This cover closes the shaft end of a hydraulic motor and carries it on the machine's bracket. Distances count forwards from the housing's front face.

- Housing: 60 mm across, with M6 threads 14.5 deep on radius 23, at 0°, 60°, 120°, 180° and 270°.
- A hardened bearing race, 31.97 across, stands 2 mm out of the housing (±0.02) and pushes forwards with 1.9 kN.
- An O-ring 33 x 1.5 lies round the race, in a step 36 across and 1.15 deep in the housing's face. It needs a flat face in front of it.
- A 17 mm shaft turns in the middle. It needs a pressure seal 17 x 28 x 5.5 against 50 bar and a dust seal 17 x 23 x 5.
- Bracket: a 31.5 recess, 6 deep, and three M6 screws on a 45 mm circle at 90°, 210° and 330°, reaching 8 mm in.
- The hub on the shaft begins at 17.5.
- Outdoors, in dust and rain. 5,000 a year.

Everything has to fit between housing and hub, so the cover is a 10 mm disc with a 5 mm spigot, 15 mm in all. It is turned from C45 bar. The race's seat and the pressure seal's seat are cut in one chucking, so they share an axis.

The race sits 2 mm deep in a 32 mm bore and so centres the cover on the housing. In front of it lies the 28 mm seal seat. The dust seal enters from the spigot's end, lip outward, and a 2.2 mm web separates the two. Both seats have a slim lead-in so the seals press in without damage.

Five counterbores, 6.4 deep, sink the M6 heads 0.4 mm below the mounting face. The 3.6 mm left under each head lets a 16 mm screw reach 12.4 mm into the housing. The three mounting threads go right through, 10 mm.

CAD program (build123d, mm):

```python
"""Front cover. z = 0 is the mounting face; z runs back to the housing's front face at z = 10, and the spigot points to -z."""

from math import cos, radians, sin
from build123d import *

BODY_D = 60
SEAM = 0.3  # chamfer at every joint
FRONT_H = 10
FRONT_EDGE = 0.5
SINK_D = 11
M6 = 6
M6_CLEAR = 6.6
FRONT_SINK_H = 6.4
FRONT_SCREW_R = 23
FRONT_SCREW_ANGLES = [0, 60, 120, 180, 270]
MOUNT_R, MOUNT_ANGLES = 22.5, [90, 210, 330]  # mounting face: 3 x M6 on a circle of 45
BORE_D = 32
SPIGOT_D, SPIGOT_H, SHAFT_HOLE_D = 31.47, 5, 17.5  # 31.5 h9 mounting spigot
SEAL_D = 28
SEAL_SEAT_H = 5.8
DUST_D = 23
DUST_W = 5
SEAT_LEAD_L, SEAT_LEAD = 1, 0.25  # lead-in of both seats, 14 degrees
RACE_SEAT_H = 2
ON = (Align.CENTER, Align.CENTER, Align.MIN)
UNDER = (Align.CENTER, Align.CENTER, Align.MAX)


def polar(r, angle, z=None):
    xy = (r * cos(radians(angle)), r * sin(radians(angle)))
    return xy if z is None else (*xy, z)


def circle_of(r, angles, z=None):
    return [polar(r, a, z) for a in angles]


def turned(profile):
    """A solid of revolution from (radius, z) corners."""
    with BuildPart() as body:
        with BuildSketch(Plane.XZ):
            Polygon(*profile, align=None)
        revolve(axis=Axis.Z)
    return body.part


def disc(height, lower=SEAM, upper=SEAM):
    with BuildPart() as body:
        Cylinder(BODY_D / 2, height, align=ON)
        chamfer(body.edges().group_by(Axis.Z)[0], lower)
        chamfer(body.edges().group_by(Axis.Z)[-1], upper)
    return body.part


def seal_seat(d, depth):
    """A bore along -z with a lead-in."""
    return turned([(0, 0), (d / 2 + SEAT_LEAD, 0), (d / 2, -SEAT_LEAD_L), (d / 2, -depth), (0, -depth)])


with BuildPart() as cover:
    add(disc(FRONT_H, lower=FRONT_EDGE))
    Cylinder(SPIGOT_D / 2, SPIGOT_H, align=UNDER)
    chamfer(cover.edges().group_by(Axis.Z)[0], SEAM)
    with Locations((0, 0, FRONT_H)):
        CounterBoreHole(SHAFT_HOLE_D / 2, BORE_D / 2, RACE_SEAT_H)
    chamfer(cover.edges().group_by(Axis.Z)[-1].sort_by(SortBy.RADIUS)[0], SEAM)
    with Locations((0, 0, FRONT_H - RACE_SEAT_H)):
        add(seal_seat(SEAL_D, SEAL_SEAT_H), mode=Mode.SUBTRACT)
    with Locations(Pos(Z=-SPIGOT_H) * Rot(X=180)):
        add(seal_seat(DUST_D, DUST_W), mode=Mode.SUBTRACT)
    with Locations(*[Pos(p) * Rot(X=180) for p in circle_of(FRONT_SCREW_R, FRONT_SCREW_ANGLES)]):
        CounterBoreHole(M6_CLEAR / 2, SINK_D / 2, FRONT_SINK_H)
    with Locations(*circle_of(MOUNT_R, MOUNT_ANGLES)):
        Hole(M6 / 2)

result = cover.part
```
